This is the floor of a service platform over a vehicle's side beam, one per side. Datum: x = 0 at the lower ladder's middle, y = 0 at the beam's middle, +y outboard.

- Four M10 supports at x = −560 and 360, y = ±208. The rear two carry the floor as far as x = −320, the front two from x = 320 to 400.
- Lower ladder: two upright 60 × 10 bars at x = ±225, inner edges at y = 205, welded to the floor.
- Welded 40 mm rail posts at (−760, −190), (280, −190), (−760, −140), (−760, 200), (−660, 165), (−320, 165), (430, −170), (430, 170); the last two only on the side without the upper ladder.
- Upper ladder's foot: M8 bolts at (410, −120) and (410, 0).
- Room: x from −850 to 500, y within ±240.
- 1.5 kN on any spot; wet shoes, salt air.
- The opposite side needs the mirror image.
- 60 a year.

A flat plate with no bends can be turned over, so one cut part serves both sides. That settles the form: 10 mm S355, 1,260 × 460 mm, laser-cut.

The longest unsupported span is about 640 mm. 1.5 kN in its middle gives 240 Nm. Beside the slots and the ladder's notch 315 mm of plate width remains, so the stress averages 46 MPa.

Eight slots of 440 × 30 mm let rain through. They also drain the zinc when the floor is hot-dipped with its rails and ladder.

Bare zinc would be slippery under wet shoes: the slots' edges are flush, and the 115 mm between them and the lower ladder's notch, where one steps off, has no slots at all. So the top gets a gritted non-slip coating after dipping. Only the seats of the four M10 bolts and of the upper ladder's foot stay bare, because a coating creeps under a bolted joint and the bolts would loosen.

Without toe boards, a tool or a foot could slide off under the rails. Boards folded up from the plate would keep it from being turned over, so the rails' designer is asked for separate ones: flat bars of 110 × 5 mm, welded upright against the floor's edges before dipping. Flush with its underside, they stand 100 mm above its top. They follow the whole rear and inboard edges, the outboard edge from x = −800 to −300 and, on the side without the upper ladder, the front edge. On the upper ladder's side, the inboard bar ends at x = 370, because that ladder's foot lies across the edge from x = 385 to 435. The floor leaves room for them: they clear the rail posts by 10 mm, and reach only x = −805 and 465 and y = ±235.

A notch 460 mm wide and 25 mm deep takes the ladder's bars, so they weld against the floor's edge. The rail posts pass through 40.3 mm holes. Only the upper ladder's two holes are tapped; the supports have the threads for the four 11 mm holes.

The model, in CadQuery:

```python
"""Platform. x = 1180 here is the brief's x = 0, the lower ladder's middle; z = 0 is halfway through the plate."""

import math
import cadquery as cq

WEB = 12
FLANGE = 20
WELD_PLAY = 0.3  # round a tube or bar that is welded into a cut hole
CLEAR = {6: 6.6, 8: 9, 10: 11, 12: 13.5, 16: 17.5, 20: 22, 24: 26}  # ISO 273 clearance holes
BEAM_W = 460
BEAM_IN = BEAM_W - 2 * WEB
RECESS_X0, RECESS_X1, RECESS_DEEP, RECESS_T = 860, 1500, 170, 10
LADDER_X = (RECESS_X0 + RECESS_X1) / 2
RAIL_D = 40
PLATFORM_X0 = 380
PLATFORM_X1 = 1640
TREAD_T = 10
PLATFORM_BOLT_X = (620, 1540)
PLATFORM_RAIL, PLATFORM_RAIL_AT = (1040, 1050), [(940, -190, 0)]  # hoops: width and height; x, y and turn on their floor
GATE_RAIL, GATE_RAIL_AT = (340, 1050), [(420, 30, 90), (690, 165, 0), (1610, 0, 90)]
RUNG_L = 440
STILE = (60, 10)
STAY_DEEP = 135
TOP_LADDER_X = 1590
TOP_LADDER_IN = 60
LADDER_FOOT_BOLTS = [(0, -60), (0, 60)]


def polar(r, angle):
    return r * math.cos(math.radians(angle)), r * math.sin(math.radians(angle))


def post_holes(rail, places):
    """Where hoops of that size, at (x, y, turn), stand in their floor."""
    return [(x + k * polar(rail[0] / 2, turn)[0], y + k * polar(rail[0] / 2, turn)[1]) for x, y, turn in places for k in (-1, 1)]


def make_platform():
    """Its top gets a gritted non-slip coating after dipping; the seats of the bolts and of the upper ladder's foot stay bare."""
    side, notch, half = BEAM_W / 2, BEAM_W / 2 - RECESS_DEEP + RECESS_T + STAY_DEEP, RUNG_L / 2 + STILE[1]
    shape = [(PLATFORM_X0, -side), (PLATFORM_X1, -side), (PLATFORM_X1, side), (LADDER_X + half, side), (LADDER_X + half, notch), (LADDER_X - half, notch), (LADDER_X - half, side), (PLATFORM_X0, side)]
    bolts = [(x, s * (BEAM_IN - FLANGE) / 2) for x in PLATFORM_BOLT_X for s in (-1, 1)]
    ladder_bolts = [(TOP_LADDER_X, y - TOP_LADDER_IN) for _, y in LADDER_FOOT_BOLTS]
    posts = post_holes(PLATFORM_RAIL, PLATFORM_RAIL_AT) + post_holes(GATE_RAIL, GATE_RAIL_AT)
    slots = [(x, y) for x in (720, 1220) for y in (-120, -55, 10, 75)]
    return (
        cq.Workplane("XY")
        .workplane(offset=-TREAD_T / 2)
        .polyline(shape)
        .close()
        .extrude(TREAD_T)
        .faces(">Z")
        .workplane(origin=(0, 0, 0))
        .pushPoints(bolts)
        .hole(CLEAR[10])
        .pushPoints(ladder_bolts)
        .hole(8)
        .pushPoints(posts)
        .hole(RAIL_D + WELD_PLAY)
        .pushPoints(slots)
        .slot2D(440, 30)
        .cutThruAll()
    )


result = make_platform()
```
